- Gathers loose beads, 2.5 to 8 mm across, at the end of a flow channel, so that none reaches the pump. A user lifts it out by hand, full, without tools.
- It stands in a well at the outlet. Datum: the well's floor, at the end wall.
- Well: 50 mm long, 86 mm wide, with R3 coves at the two lower edges that run along the flow; those across it are square. The channel's floor lies 18 mm up, and beads arrive over that edge.
- Above the well the banks go on at 86 mm, widen to 88 mm at their tops, 100 mm higher, and carry ridges that stand 0.25 mm in and out.
- End wall: 92 mm high and 4 mm thick. A port nut and thread stand 6 mm out of it, 14 mm up, within a 13 mm radius.
- Liquid: 73 mm deep here, water-based, leaving through the port at 2 l/min. The beads are as dense as the liquid.
- Annual need: 20.

Beads drift in at every height, so this is a scoop as wide as the channel and open to the flow. Its lip is 17.5 mm high, 0.5 mm below the channel's floor, so that rolling beads drop in.

A screen 14 mm from the end wall clears the port's nut. It rises to 84 mm, above the liquid. Its 63 slots are 1.5 mm wide, too narrow for a 2.5 mm bead. About 2,100 mm² of them lie under the liquid, so the flow passes at only 33,300 / 2,100 = 16 mm/s. Another 21 slots drain the tray as it is lifted.

The outside is 84.5 mm wide, which leaves 0.5 mm a side to the lowest ridges and about 1.5 mm at the surface; small beads must be tried there. The cheeks start 10 mm behind the lip, so a bead running along a bank is over the tray before it meets one.

A handle 30 mm wide passes 1.6 mm over the end wall, where dry fingers can reach it. The basket is printed in resin on its tray, with the screen's slots upright so that they drain.

The part in CadQuery (millimetres):

```python
"""Bead basket. A scoop that is open to the flow, about the middle of the well's floor."""

import cadquery as cq

LEAD_IN = 0.4
FLOOR_W = 86
COVE_R = 3
BANK_RIPPLE = 0.25
WELL_L, WELL_DEPTH = 50, 18  # before the outlet: the basket's tray, two beads deep, lies under the floor's level
SLIDE_PLAY = 0.5  # a side
BASKET_WALL = 1.6
BASKET_H = 66  # over the channel's floor
CHEEK_SETBACK, CHEEK_BEVEL = 10, 1  # a bead that runs along a bank is over the tray before it meets a cheek
SCREEN_GAP = 14  # between the screen and the end wall, for the port's nut
SLOT_W, SLOT_L, SLOT_PITCH, SLOT_BAR = 1.5, 23, 3.5, 2
SLOT_COLUMNS, SLOT_ROWS = 21, 3
HANDLE_W, HANDLE_L, HANDLE_T, HANDLE_RISE, HANDLE_CORNER_R = 30, 24, 2.4, 12, 6
CLEAR_W = FLOOR_W - 2 * (BANK_RIPPLE + SLIDE_PLAY)  # the basket's outside width

half, top, lip = WELL_L / 2 - SLIDE_PLAY, WELL_DEPTH + BASKET_H, WELL_DEPTH - SLIDE_PLAY
screen_y, inside_w = SCREEN_GAP - WELL_L / 2, CLEAR_W - 2 * BASKET_WALL

# Cheeks, which slope from the lip to the top of the screen and reach on to the end wall
side = [(-half, 0), (half, 0), (half, lip), (half - CHEEK_SETBACK, lip), (screen_y + 2 * BASKET_WALL, top), (-half, top)]
end = (
    cq.Workplane("XY")
    .box(CLEAR_W, 2 * half, top, centered=(True, True, False))
    .edges("|Y and <Z")
    .fillet(COVE_R)
)
basket = (
    cq.Workplane("YZ")
    .polyline(side)
    .close()
    .extrude(CLEAR_W / 2, both=True)
    .edges("|X and <Z")
    .chamfer(2 * LEAD_IN)
    .intersect(end)
)

# The tray before the screen, and the open room behind it
tray = (
    cq.Workplane("XY", origin=(0, screen_y + BASKET_WALL, BASKET_WALL))
    .box(inside_w, half - screen_y - 2 * BASKET_WALL, top, centered=(True, False, False))
    .edges("|Y and <Z")
    .fillet(COVE_R - BASKET_WALL)
)
basket = (
    basket.cut(tray)
    .edges("%LINE")
    .filter(lambda e: 0.1 < abs(e.tangentAt(0).y) < 0.6 and abs(e.Center().x) < (CLEAR_W - BASKET_WALL) / 2)
    .chamfer(CHEEK_BEVEL)
)
room = cq.Workplane("XY", origin=(0, screen_y - SCREEN_GAP, 0))
basket = basket.cut(room.box(inside_w, SCREEN_GAP, top, centered=(True, False, False)))
basket = basket.cut(room.box(CLEAR_W, SCREEN_GAP, COVE_R, centered=(True, False, False)))

# Slots in the screen, and in the tray to drain it
screen_slots = (
    cq.Workplane("XZ", origin=(0, screen_y, BASKET_WALL + SLOT_ROWS * (SLOT_L + SLOT_BAR) / 2))
    .rarray(SLOT_PITCH, SLOT_L + SLOT_BAR, SLOT_COLUMNS, SLOT_ROWS)
    .rect(SLOT_W, SLOT_L)
    .extrude(-BASKET_WALL)
)
tray_slots = (
    cq.Workplane("XY", origin=(0, (screen_y + half) / 2, 0))
    .rarray(SLOT_PITCH, SLOT_L, SLOT_COLUMNS, 1)
    .rect(SLOT_W, SLOT_L)
    .extrude(BASKET_WALL)
)
basket = basket.cut(screen_slots).cut(tray_slots)

# A ledge that braces the screen's top, and the handle that rises from it over the end wall
ledge = cq.Workplane("XY", origin=(0, screen_y - SCREEN_GAP / 2, top - HANDLE_T)).box(
    inside_w, SCREEN_GAP / 2, HANDLE_T, centered=(True, False, False)
)
knee_y, knee_z = screen_y - HANDLE_RISE, top + HANDLE_RISE
handle = (
    cq.Workplane("YZ")
    .polyline([
        (screen_y, top), (knee_y, knee_z), (knee_y - HANDLE_L, knee_z), (knee_y - HANDLE_L, knee_z - HANDLE_T),
        (knee_y - HANDLE_T / 2, knee_z - HANDLE_T), (screen_y - 3 * HANDLE_T / 2, top),
    ])
    .close()
    .extrude(HANDLE_W / 2, both=True)
    .edges("|Z and <Y")
    .fillet(HANDLE_CORNER_R)
)

result = basket.union(ledge).union(handle)
```
